On each side of a drone, a 25 mm tube ties the front and rear legs together, and a part is needed to join it to each 30 mm leg, 32,000 a year. The two axes cross at 71.5°, measured above the tie, and the tie ends 26 mm from the crossing point. Landing spreads the legs and pulls on each joint with up to 540 N along the tie; a full hopper may also rest on the tie with 125 N per joint. The leg has 3.3 mm holes for 4.2 mm tapping screws 12.5 mm below and 57.5 mm above the crossing, on the side away from the tie, and the tie has one underneath, 14 mm from its end. Water and fertiliser get everywhere.

Welding tie and leg would make a bent leg expensive to change, so this is a bracket that slides over the leg and is screwed. Moulded PA6-GF30 gives the odd angle for nothing and cannot corrode.

The leg passes through a 94 mm long, 36 mm thick sleeve, long enough to resist tipping. Its 30.3 mm bore widens slightly from the middle to both ends, so that two cores can draw out.

The tie lies in a half-round cradle open at the top. The hopper's weight presses it in, and the tie need not be threaded. It cannot be dropped in from above, though: the legs close in upward, and its ends would meet the sleeves 8.5 mm up, while it needs 22 mm to clear the cradles. So the sleeves start 25 mm lower on the legs, and are slid up under the tie before they are screwed. The cradle holds 24 mm of it. One screw from below takes the pull: 540 N on 4.2 × 3 mm of plastic is 43 MPa.

CAD program (CadQuery, mm):

```python
"""Leg sleeve. z runs up the leg's axis from the foot; the tie, here called the brace, crosses it at z = 336.5 and leaves toward +y."""

from math import cos, radians, sin, tan
import cadquery as cq

LEG_RAKE = 18.5
LEG_D = 30
SLEEVE = (312, 406)
SLEEVE_SCREWS = (324, 394)
BRACE_D = 25
BRACE_AT = 336.5
BRACE_GAP = 26
SCREW_D = 4.5


def u_way(radius, reach, start, end, lean=1):
    """A half-round seat about the y axis, whose sides lean open as far as reach."""
    a = radians(lean)
    x, z = radius * cos(a), -radius * sin(a)
    top = reach * tan(a) + radius / cos(a)
    return (
        cq.Workplane("XZ", origin=(0, start, 0))
        .moveTo(-top, reach)
        .lineTo(-x, z)
        .threePointArc((0, -radius), (x, z))
        .lineTo(top, reach)
        .close()
        .extrude(start - end)
    )


def sleeve_bore():
    """The leg's bore, to size at mid-length and wider toward both ends."""
    middle = sum(SLEEVE) / 2
    low, high = SLEEVE[0] - 60, SLEEVE[1] + 60
    r = (LEG_D + 0.3) / 2
    mouth = r + (high - middle) * tan(radians(0.5))
    return (
        cq.Workplane("XZ")
        .polyline([(0, low), (mouth, low), (r, middle), (mouth, high), (0, high)])
        .close()
        .revolve(360, (0, 0, 0), (0, 1, 0))
    )


# The cradle that the brace lies in, with its screw hole; y runs along the brace
brace_screw = (
    cq.Workplane("XY", origin=(0, BRACE_GAP + 14, -16))
    .circle(SCREW_D / 2)
    .extrude(5.5)
)
cradle = (
    cq.Workplane("XZ")
    .circle((BRACE_D + 6) / 2)
    .extrude(-(BRACE_GAP + 24))
    .cut(u_way(BRACE_D / 2 + 0.02, 17, -1, BRACE_GAP + 40))
    .cut(brace_screw)
    .rotate((0, 0, 0), (1, 0, 0), LEG_RAKE)
    .translate((0, 0, BRACE_AT))
)

sleeve = (
    cq.Workplane("XY", origin=(0, 0, SLEEVE[0]))
    .circle(18)
    .extrude(SLEEVE[1] - SLEEVE[0])
    .faces("<Z or >Z")
    .edges()
    .chamfer(1)
)

# Screw holes through the -y wall of the sleeve
sleeve_screws = (
    cq.Workplane("XZ", origin=(0, -13, 0))
    .pushPoints([(0, z) for z in SLEEVE_SCREWS])
    .circle(SCREW_D / 2)
    .extrude(5.5)
)

result = cradle.union(sleeve).cut(sleeve_bore()).cut(sleeve_screws)
```
